Two round spectacle rims of soft nickel silver need joining over the nose, in 100,000 frames a year. Each rim is 52.1 mm across outside and 2.7 mm deep; the centres of their front faces lie 37 mm either side of the datum, and each rim turns back 3.5° toward its outer side. A wide head spreads the temples and puts 151 N·mm, about a vertical line, through this part, which mustn't take a set. Brazed or soft nickel silver yields at about 170 MPa. The nose needs 14 mm of clear width up to 15 mm above the lens centres, and nothing may stand in front of the rims, where sun lenses swing.

The load is bending about a vertical line, so thickness counts most. I blank the bridge from nickel silver strip, which brazes well to the rims, and one thickness suits the press.

At 1.2 mm thick, with a band about 4.25 mm tall at its narrowest, the stress is 151 / (4.25 × 1.2² / 6) = 148 MPa. At 1.0 mm it would be 213 MPa, past yield.

Each leg follows its rim's outer radius of 26.05 mm from the horn down to the toe, some 24 mm of seam, so the joint is long where a wire's end would give only a spot. The keyhole opens to about 24 mm at its widest and narrows to just over 16 mm between the cusps, which clears the nose. The horns, toes and cusps are rounded by 0.5 mm in outline. The blank's edges are still square as drawn, and the back ones face the skin, so the blanks must be tumbled before brazing until every edge is broken by about 0.1 mm.

The part in CadQuery (millimetres):

```python
"""Bridge. Flat in XY, its front face up at z = 0, which lies 0.3 mm in front of the datum; +Y points to the brow. Each leg follows its rim."""

from math import asin, cos, radians, sin, sqrt, tan
import cadquery as cq

LENS_D = 50
GROOVE = 0.35
RIM_T = 1.4
EYE_X, WRAP = 37, 3.5  # centre of a lens from the middle; each rim turns back by this angle
RIM_IN = LENS_D / 2 - GROOVE
RIM_OUT = RIM_IN + RIM_T
BRIDGE_T, BRIDGE_Y, BRIDGE_CORNER = 1.2, -0.3, 0.5
CROWN, SHOULDER, HORN = (0, 25.3), (13, 23.7), (24, 23.4)
KEY_TOP, KEY_START, KEY_SIDE, CUSP = (0, 20.8), (8.3, 20.4), (12.2, 16.2), (8.1, 12.1)
SHIN, TOE = (8.7, 7.5), (10.1, 2.8)

seat_x = EYE_X + BRIDGE_Y * tan(radians(WRAP))
horn_seat = (HORN[0], sqrt(RIM_OUT**2 - (seat_x - HORN[0]) ** 2))
toe_seat = (seat_x - sqrt(RIM_OUT**2 - TOE[1] ** 2), TOE[1])
seat_angle = (asin(horn_seat[1] / RIM_OUT) + asin(toe_seat[1] / RIM_OUT)) / 2
seat_mid = (seat_x - RIM_OUT * cos(seat_angle), RIM_OUT * sin(seat_angle))


def tangent_arc(start, tangent, end):
    return cq.Edge.makeTangentArc(cq.Vector(*start), cq.Vector(tangent), cq.Vector(*end))


def line(start, end):
    return cq.Edge.makeLine(cq.Vector(*start), cq.Vector(*end))


def arc(start, middle, end):
    return cq.Edge.makeThreePointArc(cq.Vector(*start), cq.Vector(*middle), cq.Vector(*end))


crown = tangent_arc(CROWN, (1, 0, 0), SHOULDER)
arch = tangent_arc(KEY_TOP, (1, 0, 0), KEY_START)
cheek = tangent_arc(KEY_START, arch.tangentAt(1), KEY_SIDE)
outline = cq.Wire.assembleEdges(
    [
        crown,
        tangent_arc(SHOULDER, crown.tangentAt(1), HORN),
        line(HORN, horn_seat),
        arc(horn_seat, seat_mid, toe_seat),
        line(toe_seat, TOE),
        arc(TOE, SHIN, CUSP),
        tangent_arc(KEY_SIDE, cheek.tangentAt(1), CUSP),
        cheek,
        arch,
        line(KEY_TOP, CROWN),
    ]
)

half = cq.Workplane("XY").add(outline).toPending().extrude(-BRIDGE_T)
corners = [
    half.edges("|Z").edges(cq.selectors.NearestToPointSelector((x, y, -BRIDGE_T / 2))).val()
    for x, y in (HORN, TOE, CUSP)
]
bridge = half.newObject(corners).fillet(BRIDGE_CORNER).mirror("YZ", union=True)

result = bridge
```
